One screw actuator lowers a pair of stretcher legs by pushing this cross bar sideways to its length. The actuator's eye grips it in the middle, and a brace to each leg pulls on it 234 mm to either side; a guide shoe sits close to each side of each brace. The bores are 25.06 mm in the eye, 25.05 in the braces and 25.1 in the shoes, and all are threaded on from the end. An M4 set screw in each shoe then presses on the bar and holds it endwise. A landing puts 2,000 N through the eye, and folding the legs takes about 460 N. Covers close both ends, 506 mm apart. It works under the deck in wet and grit, it is flown, and 200 are needed every year.

The bar is a beam pushed in the middle and held at the braces: 2,000 N x 468 mm / 4 = 234 N m. With the outside fixed at 25 mm, only wall and alloy are free. A 2 mm wall gives 770 mm3 and 304 MPa. 6061 yields at about 275, so the bar is drawn 7075-T6 tube, which has a good margin and weighs far less than a solid bar. In normal folding it bows by about 1.4 mm, which the guides can bear.

The tube's outside can't be used as drawn: it may be 0.1 mm over size, and anodising adds a little more, but the braces leave only 0.05 mm. So the tube is bought a few tenths over size and centreless ground, to measure 24.96 to 25.00 mm once it is anodised. Each end is only faced, to a length of 505 mm, which leaves half a millimetre at each cover, and chamfered by 0.5 mm so that it enters the bores without cutting them. There are no cross holes: the shoes' set screws need none, and a hole at the eye would weaken the bar just where it bends most. Anodising guards the sliding surface from wear and wet.

CAD program (CadQuery, mm):

```python
"""Slide bar."""

import cadquery as cq

TRACK = 468
BAR_D = 25
BAR_WALL = 2
BRACKET_T = 2.5
BRACKET_GAP = 33
BRACKET_W = BRACKET_GAP + 2 * BRACKET_T
CHAMFER = 0.5
BAR_L = TRACK + BRACKET_W - 1

result = (
    cq.Workplane("XY", origin=(0, 0, -BAR_L / 2))
    .circle(BAR_D / 2)
    .extrude(BAR_L)
    .faces("|Z")
    .edges()
    .chamfer(CHAMFER)
    .faces(">Z")
    .workplane()
    .hole(BAR_D - 2 * BAR_WALL)
)
```
